The wearer of a hand prosthesis pinches small things between the thumb and an artificial index fingertip. This is the soft end that touches them.

- It goes on a steel strip, 5 mm wide and 2 mm thick, which ends 38 mm from the hinge axis. The strip has 2 mm holes at 24.5, 29.5 and 34.5 mm, and is bare nearer the hinge.
- Its end must stand 52 mm from the hinge axis.
- It takes 20 N at the end, from any side, without coming off or letting the strip be felt.
- It should grip smooth objects, look like a fingertip in outline, and be no thicker than 17 mm.
- Skin grease, sweat and household oils.
- 100 a year, all the same size.

Grip and household oils together point to nitrile rubber. All the tips are alike, so one simple two-part press mould serves them, with a blade that forms the slot for the strip.

The tip runs from 24 to 52 mm. It swells from 13 mm across at the root to nearly 15 mm at 34 mm, where a fingertip's pad would be, and narrows to about 10 mm with a 4.5 mm round at the end. That leaves almost 4 mm of rubber over the strip's edges and 14 mm beyond its end, so the steel isn't felt in a pinch.

The slot is 5.1 x 2.1 mm, which leaves a thin film for the glue. It holds 14 mm of strip, and glue that fills the strip's three holes keys the tip on.

CAD program (CadQuery, mm):

```python
"""Index tip."""

import cadquery as cq

STRIP_T = 2
STRIP_W = 5
STEM_L = 38
TIP_ROWS, TIP_END_R = [(24, 0, 13), (29, -0.3, 13.6), (34, -0.9, 14.8), (39, -0.6, 14.6), (44, 0.4, 12.2), (48, 0.8, 11.2), (52, 0.9, 10.4)], 4.5  # place, rise and diameter


def index_tip_form():
    rows = [
        cq.Workplane(cq.Plane(origin=(x, rise, 0), xDir=(0, -1, 1), normal=(1, 0, 0)))
        .circle(d / 2)
        .val()
        for x, rise, d in TIP_ROWS
    ]
    form = cq.Workplane(obj=cq.Solid.makeLoft(rows))
    return form.faces(">X").edges().fillet(TIP_END_R)


def stem_slot():
    return cq.Workplane("XY").box(2 * STEM_L, STRIP_W + 0.1, STRIP_T + 0.1)


result = index_tip_form().cut(stem_slot())
```
